- Hangs a 250 g safety scanner, head down, in the nose of a driverless truck, and gives the front cover its lower fixing.
- Datum: the scanner's vertical axis and its top face.
- Scanner: body 60 × 60 mm, four M3 threads at ±22 mm across and ±20 mm fore and aft. Two leads come from above and plug into its side.
- Behind: a vertical plate 35 mm from the axis, with M6 fixings at ±185 mm, 24 mm up.
- In front: the cover's inner face, 38 mm from the axis. Its two M5 screws come in at ±160 mm, 36 mm down, and need threads. An 18 mm square peephole on the centre line, 30 mm down, must keep its view of the scanner.
- The scanner must come out forward, with the bracket, once the cover is off.
- 300 a year.

Two vertical faces, one above the scanner's top and one below it, suggest a Z: a level web with the rear flange folded up and the front flange folded down. It is one laser-cut blank of 3 mm S235 with two bends.

The part is 390 mm wide, to reach the M6 fixings, and 73 mm from face to face, which fills the room between plate and cover. The rear flange rises 36 mm and has two 6.6 mm holes. The front one reaches 49 mm below the scanner's top face, so the cover's screws at 36 mm land well inside it. There, 6.4 mm holes take self-clinching M5 nuts, since 3 mm of sheet is thin for a thread that is used at every service.

Two slots of 90 × 28 mm flank the scanner, and its leads drop through one of them. A 22 mm hole in the front flange keeps the peephole's view open, but for its extreme corners. Four 3.4 mm holes carry the scanner.

The model, in build123d:

```python
"""Scanner bracket."""

import math
from build123d import *

Y = Vector(0, 1, 0)
Z = Vector(0, 0, 1)
SIDES = (-1, 1)  # left, right
CUT = Mode.SUBTRACT
CLEAR = {3: 3.4, 4: 4.5, 5: 5.5, 6: 6.6, 8: 9, 10: 11, 12: 13.5}
CLINCH = {4: (5.4, 7.9), 5: (6.4, 8.7)}  # self-clinching nuts: hole, body
SKIN = 2
NOSE = -465
HOOD_SCREWS, PEEP_Z, PEEP = [(s * 160, 200) for s in SIDES], 206, 18
CHEEK_IN = 175
CHEEK_T = 20
CHEEK_FRONT = -385
CHEEK_OUT, CHEEK_MID = CHEEK_IN + CHEEK_T, CHEEK_IN + CHEEK_T / 2
BOARD_PLATE_T = 5
BOARD_PLATE_SCREWS = (260, 595)
BOARD_FACE = CHEEK_FRONT - BOARD_PLATE_T
SCANNER_AT, SCANNER_SCREWS, SCANNER_T = (-425, 236), [(s * 22, k * 20) for s in SIDES for k in SIDES], 3


def outline(*corners, mode=Mode.ADD):
    """A polygon in the open sketch; a third number rounds that corner."""
    face = Face(Wire.make_polygon([c[:2] for c in corners]))
    for x, y, r in (c for c in corners if len(c) == 3):
        face = face.fillet_2d(r, [face.vertices().sort_by_distance((x, y, 0))[0]])
    add(face if face.normal_at().Z > 0 else -face, mode=mode)


def both_sides(*half):
    """The corners of a symmetric outline, from those of its right half."""
    return [*half, *((-c[0], *c[1:]) for c in reversed(half))]


def holes(d, spots):
    """Round holes in the open sketch."""
    with Locations(*spots):
        Circle(d / 2, mode=CUT)


def pegs(d, points, length, way=Z, mode=Mode.ADD):
    """Cylinders that start at the points."""
    add([Solid.make_cylinder(d / 2, length, Plane(origin=p, z_dir=way)) for p in points], mode=mode)


def drill(d, points, depth, way=-Z):
    pegs(d, points, depth, way, CUT)


def bend(plane, a, b, angle, t, r):
    """Bends the sheet that lies on plane along its edge a to b, toward the left of that edge and up, or down if the angle is negative. Gives the flange's plane: x along the edge, y outward."""
    a, b, up = plane.from_local_coords((*a, 0)), plane.from_local_coords((*b, 0)), plane.z_dir
    along = (b - a).normalized()
    centre, spin = a + up * (t + r if angle > 0 else -r), Axis((0, 0, 0), along * math.copysign(1, angle))
    revolve(Face(Wire.make_polygon([a, b, b + up * t, a + up * t])), Axis(centre, spin.direction), abs(angle))
    return Plane(origin=centre + (a - centre).rotate(spin, abs(angle)), x_dir=along, z_dir=up.rotate(spin, abs(angle)))


def flange(plane, a, b, angle, t, r, length):
    """A bend with a plain flange of that flat length."""
    leg = bend(plane, a, b, angle, t, r)
    add(Solid.make_box(math.dist(a, b), length, t, leg))
    return leg


t, front, rear = SCANNER_T, NOSE + SKIN - SCANNER_AT[0], BOARD_FACE - SCANNER_AT[0]
with BuildPart() as bracket:
    with BuildSketch():
        outline(*both_sides((CHEEK_OUT, front + 2 * t), (CHEEK_OUT, rear - 2 * t)))
        holes(CLEAR[3], SCANNER_SCREWS)
        with Locations(*((s * 100, 0) for s in SIDES)):
            SlotOverall(90, 28, mode=CUT)
    extrude(amount=t)
    flange(Plane.XY, (CHEEK_OUT, front + 2 * t), (-CHEEK_OUT, front + 2 * t), -90, t, t, 46)
    flange(Plane.XY, (-CHEEK_OUT, rear - 2 * t), (CHEEK_OUT, rear - 2 * t), 90, t, t, 30)
    drill(CLINCH[5][0], [(x, front, z - SCANNER_AT[1]) for x, z in HOOD_SCREWS], t, Y)
    drill(PEEP + 4, [(0, front, PEEP_Z - SCANNER_AT[1])], t, Y)
    drill(CLEAR[6], [(s * CHEEK_MID, rear, BOARD_PLATE_SCREWS[0] - SCANNER_AT[1]) for s in SIDES], t, -Y)

result = bracket.part
```
